Tail panels on our drone end in an open socket, and a separate tip has to close it and carry the shape 69 mm further. We use two per aircraft, 80 a year, and want the same piece left and right.

Datum: the trailing edge at the panel's end, x outboard, y forward. The section is symmetrical, 9% thick, with a trailing edge 2.4 mm thick. The chord is 147 at the panel's end and 139 at the outer end; the trailing edge is straight. The panel's wall is 1.1 mm. Its socket is 11.8 deep and reaches from the nose of the section back to y 46. Behind that lies a moving rudder, which stops 1 mm short of the panel's end.

The air load is about 4 N at 25 m/s, but expect knocks in the van and on landing. Weight this far aft is unwelcome.

Weight matters most here, because everything at the tail must be balanced in the nose. I sinter the tip in PA12 as a hollow shell with 1.1 mm walls. Nylon takes knocks, and the closed shape with its thin edge needs no tool.

A hollow spigot 10 mm long enters the panel's socket with 0.25 mm all round for glue. It starts 5 mm behind the leading edge, where the socket is too narrow to be useful, and ends just ahead of the socket's rear wall. With only 4 N on the tip, that glued length is ample.

A slot 5.6 mm high runs through the spigot and the 2 mm end wall into the hollow. It lets the loose powder out and saves weight. The rear 27 mm stay solid, since the section there is too thin to be worth hollowing.

The section is symmetrical and the spigot is too, so the piece turned over fits the other side.

The model, in CadQuery:

```python
"""Tail tip. A piece of its own: the whole panel is longer than the printer's room.

x is counted from the tail boom's axis and y from the aircraft's nose joint: the trailing edge at the panel's end lies at x 401, y -1243."""

import cadquery as cq
from math import sqrt

EDGE_HALF = 1.2  # half the trailing edge's thickness
TAIL_FOIL = (0.09, 0)
TAIL_WALL = 1.1
TAIL_ROOT_X, TAIL_END_X, TAIL_TIP_X = 40, 401, 470
TAIL_TRAILING_Y, TAIL_ROOT_CHORD, TAIL_TIP_CHORD = -1243, 191, 139
RUDDER_CHORD = 38


def box(x, y, z):
    """A block between two values on each axis."""
    size = [abs(b - a) for a, b in (x, y, z)]
    return cq.Workplane("XY").box(*size, centered=False).translate((min(x), min(y), min(z)))


def tail_station(x):
    chord = TAIL_ROOT_CHORD + (TAIL_TIP_CHORD - TAIL_ROOT_CHORD) * (x - TAIL_ROOT_X) / (TAIL_TIP_X - TAIL_ROOT_X)
    return x, TAIL_TRAILING_Y + chord, chord, TAIL_FOIL


def foil(station, s, side, inset=0.0):
    """The (y, z) point of a NACA four-digit section at s of its chord, on the upper (1) or lower (-1) side, inset from the surface."""
    _, leading, chord, (thick, camber) = station

    def surface(u):
        half = 5 * thick * (0.2969 * sqrt(u) - 0.126 * u - 0.3516 * u**2 + 0.2843 * u**3 - 0.1036 * u**4)
        mean = camber * (1 - ((u - 0.4) / (0.4 if u < 0.4 else 0.6)) ** 2)
        return cq.Vector(leading - u * chord, (mean + side * half) * chord + side * EDGE_HALF * u)

    along = (surface(s + 1e-9) - surface(s)).normalized()
    point = surface(s) - cq.Vector(along.y, -along.x) * (side * inset)
    return point.x, point.y


def share(station, y):
    """How far back on the chord y lies."""
    return (station[1] - y) / station[2]


def foil_section(station, inset=0.0, rear=None):
    """The whole section, cut off at y = rear."""
    last = 1 if rear is None else share(station, rear)
    points = [foil(station, last * (k / 14) ** 2, 1 if k < 0 else -1, inset) for k in range(-14, 15)]
    return (
        cq.Workplane("YZ", origin=(station[0], 0, 0))
        .spline(points, parameters=[float(k) for k in range(29)])
        .close()
        .val()
    )


def foil_body(station_at, xs, inset=0.0, rear=None):
    sections = [foil_section(station_at(x), inset, rear) for x in xs]
    return cq.Workplane(obj=cq.Solid.makeLoft(sections, True))


RUDDER_HINGE_Y = TAIL_TRAILING_Y + RUDDER_CHORD

start, rear = TAIL_END_X + 0.1, RUDDER_HINGE_Y + 9
leading = tail_station(start)[1]

spigot = foil_body(tail_station, (start - 10, start + 1), TAIL_WALL + 0.25, rear).cut(
    box((380, 420), (leading - 5, -1000), (-9, 9))
)

result = (
    foil_body(tail_station, (start, TAIL_TIP_X))
    .union(spigot)
    .cut(foil_body(tail_station, (start + 2, TAIL_TIP_X - 1.5), TAIL_WALL, rear - 20))
    .cut(box((380, start + 3), (rear + 12, leading - 18), (-2.8, 2.8)))
)
```
